Behind the gantry's beam a drag chain feeds the moving carriage, and its lower run needs something to lie on. Take the chain's first pin as zero. The run touches down as far as about 1,300 mm from there, and the loop bulges to about 1,500. The chain is 100 mm wide and 72 high and weighs about 3 kg/m with its cables.

Its fixed end is held by M6 screws 45 and 75 mm behind the pin, 22 mm to each side of the centreline, with nuts underneath. Four steel arms, 70 mm wide, carry the piece from below, at 100, 540, 980 and 1,420 mm. The chain's centreline is 100 mm from the beam, and the arms end 70 mm beyond it. Dusty indoor air; 60 a year.

A channel bent from 3 mm S235 sheet supports the chain and keeps it from wandering sideways. It is 122 mm wide outside and 116 inside, which leaves 8 mm on each side of the chain. The walls stand 47 mm above the floor, well up the sides of a 72 mm chain.

The length is 1,720 mm: 180 behind the first pin, for the anchor, and 1,540 ahead of it, just past the loop's furthest bulge. The sheet is welded to the four arms. Between them it spans only 440 mm with some 13 N on it, so it needs no ribs. Four 6.6 mm holes take the anchor's screws, at 105 and 135 mm from the near end. They are laser-cut in the flat, and two bends finish the shape.

The model, in FreeCAD:

```python
"""Chain tray.

Drawn along z from its near end, which lies 180 mm behind the chain's first pin; y points up from the underside of the floor.
X_CHAIN_FIXED (the first pin) and TRAY_X (the near end) count from the beam's middle.
"""

import FreeCAD as App
import Part
from FreeCAD import Vector

THIN_T = 3
ANCHOR_HOLES = (45, 75)
ANCHOR_HOLE_Y = 22
X_CHAIN_FIXED = (600, -72)
TRAY_W, TRAY_H, TRAY_X, TRAY_L = 122, 50, 420, 1720
CLEARANCE = {4: 4.5, 5: 5.5, 6: 6.6, 8: 9, 10: 11, 12: 13.5, 16: 17.5}


def channel(width, height, t, length):
    """A bent sheet of U section, with an inner bend radius of t."""
    outer = Part.makeBox(width, height, length, Vector(-width / 2, 0, 0))
    inner = Part.makeBox(width - 2 * t, height, length, Vector(-width / 2 + t, t, 0))
    bends = []
    for box, y, r in ((outer, 0, 2 * t), (inner, t, t)):
        edges = [e for e in box.Edges
                 if abs(e.CenterOfMass.z - length / 2) < 1e-3 and abs(e.CenterOfMass.y - y) < 1e-3]
        bends.append(box.makeFillet(r, edges))
    return bends[0].cut(bends[1])


ANCHOR_SCREWS = [(x, side * ANCHOR_HOLE_Y) for x in ANCHOR_HOLES for side in (-1, 1)]
TRAY_HOLES = [
    Part.makeCylinder(CLEARANCE[6] / 2, THIN_T, Vector(y, 0, X_CHAIN_FIXED[0] - x - TRAY_X), Vector(0, 1, 0))
    for x, y in ANCHOR_SCREWS
]

tray = channel(TRAY_W, TRAY_H, THIN_T, TRAY_L).cut(TRAY_HOLES)

result = tray.removeSplitter()
Part.show(result)
```
